Inside a gripper, one piece turns a piston's push into the closing of two jaws. Datum: the front end of the gripper body, on the piston's axis, with the piston back; forwards is positive.

The piston takes a Ø8 rod end at −37.5 mm, held by an M3 screw from behind. The body guides the rod in a Ø8 bore from −26 to −16 mm, where an O-ring at −23 mm seals the cylinder's air on the rod. Ahead of it is a slot 9 mm high: 15 mm wide to −11.5 mm and 34 mm wide from there.

The jaws start at 0.3 mm. Over 8 mm of forward travel each must move 6 mm inwards, and be driven back out again. Each has a slanted groove, 5.08 mm wide measured across the axis, centred 12 mm from the axis at the datum.

Piston and spring push with up to 476 N. One jaw may touch first. Greased, 1.2 million strokes a year, 200 pieces.

Six millimetres sideways for eight forwards means a slope of 0.75, so the piece is a Y with two arms at that slope. Each arm slides in its jaw's groove with 0.04 mm a side, and pushes one way and pulls the other.

The arms are 6 mm thick and 4 mm across. At 476 N, without friction, each flank carries 476 / 2 / 0.6 = 397 N. About 16 mm from the root this bends the arm at roughly 400 MPa, and at twice that while only one jaw touches, which is to be tested. That and the sliding call for 16MnCr5, case-hardened over a tough core. A 2.2 mm radius eases the crotch.

The rod is in one piece with the arms, because a jaw that touches first pushes sideways and a screwed joint there would work loose. It is ground to Ø7.96 for its guide bore and the O-ring, and a 0.6 mm chamfer leads it through the ring. The blank is milled from flat bar, and the flanks are ground after hardening. The M3 thread in the rod's end stays soft.

The part in OpenSCAD (millimetres):

```openscad
// Wedge.

$fn = 96;
eps = 0.01;

PITCH = 0.5;  // M3, ISO metric coarse
DRILL_POINT = 0.3;  // length of a 118 degree point over its diameter

BODY_L = 43;
BODY_Y = 161;
JAW_STROKE = 6;
PISTON_STROKE = 8;
WEDGE_SLOPE = JAW_STROKE / PISTON_STROKE;
ROD_D = 8;
TONGUE_L = 8;
BODY_END = BODY_L + TONGUE_L;
CAP_SPIGOT_L = 4;
PISTON_Y = BODY_Y + CAP_SPIGOT_L;
ROD_SEAT = 9.5;
JAW_Y = BODY_Y + BODY_END;
WEDGE_T = 6;
ARM_X = 12;  // ARM_X and ARM_W: along x, at y = 0
ARM_W = 5;
ARM_TIP = 6;
STEM_W = 10;
STEM_END = -15;
CROTCH_Y = -10;
WEDGE_R = 2.2;
TIP_R = 0.5;
ROOT_R = 0.5;  // radius in the corner between rod and stem, drawn as a 45 degree cone

// in one piece with the wedge: it takes the side load when one jaw touches first
ROD_FIT_D = ROD_D - 0.04;
ROD_Y0 = PISTON_Y + ROD_SEAT - JAW_Y;
ROD_Y1 = STEM_END - ROOT_R;
ROD_CHAMFER = 0.6;

TAP_D = 3;
TAP_DEPTH = 8;
TAP_DRILL_D = TAP_D - PITCH;
TAP_DRILL_DEPTH = TAP_DEPTH + 1.6 * PITCH;

OVERLAP = 1;  // of the rod, into the stem

// The point at y on the outer (1) or inner (-1) face of the wedge's right arm.
function arm_edge(y, side) = [ARM_X + WEDGE_SLOPE * y + side * ARM_W / 2, y];

module wedge_outline() {
    root_y = (STEM_W / 2 - ARM_X - ARM_W / 2) / WEDGE_SLOPE;
    rear = STEM_END - 2 * TIP_R;  // the stem is cut square at STEM_END, after the rounding
    right = [
        [STEM_W / 2, rear],
        arm_edge(root_y, 1),
        arm_edge(ARM_TIP, 1),
        arm_edge(ARM_TIP, -1),
        arm_edge(CROTCH_Y, -1)
    ];
    left = [for (i = [len(right) - 1 : -1 : 0]) [-right[i][0], right[i][1]]];

    difference() {
        offset(r = TIP_R) offset(delta = -TIP_R)
            offset(r = -WEDGE_R) offset(delta = WEDGE_R)
                polygon(concat(right, left));
        translate([-STEM_W, STEM_END - STEM_W])
            square([2 * STEM_W, STEM_W]);
    }
}

// Turns a profile of [radius, y] points about the y axis.
module turned(points) {
    rotate([-90, 0, 0])
        rotate_extrude()
            polygon(points);
}

module rod() {
    r = ROD_FIT_D / 2;
    difference() {
        turned([
            [0, ROD_Y0],
            [r - ROD_CHAMFER, ROD_Y0],
            [r, ROD_Y0 + ROD_CHAMFER],
            [r, ROD_Y1],
            [r + ROOT_R, STEM_END],
            [r + ROOT_R, STEM_END + OVERLAP],
            [0, STEM_END + OVERLAP]
        ]);
        // the root is as thick as the wedge
        for (side = [0, 1])
            mirror([0, 0, side])
                translate([-STEM_W, ROD_Y1, WEDGE_T / 2])
                    cube([2 * STEM_W, ROOT_R + OVERLAP + eps, WEDGE_T / 2]);
    }
}

module wedge_tap() {
    translate([0, ROD_Y0, 0])
        turned([
            [0, -eps],
            [TAP_D / 2, -eps],
            [TAP_D / 2, TAP_DEPTH],
            [TAP_DRILL_D / 2, TAP_DEPTH],
            [TAP_DRILL_D / 2, TAP_DRILL_DEPTH],
            [0, TAP_DRILL_DEPTH + DRILL_POINT * TAP_DRILL_D]
        ]);
}

difference() {
    union() {
        linear_extrude(WEDGE_T, center = true)
            wedge_outline();
        rod();
    }
    wedge_tap();
}
```
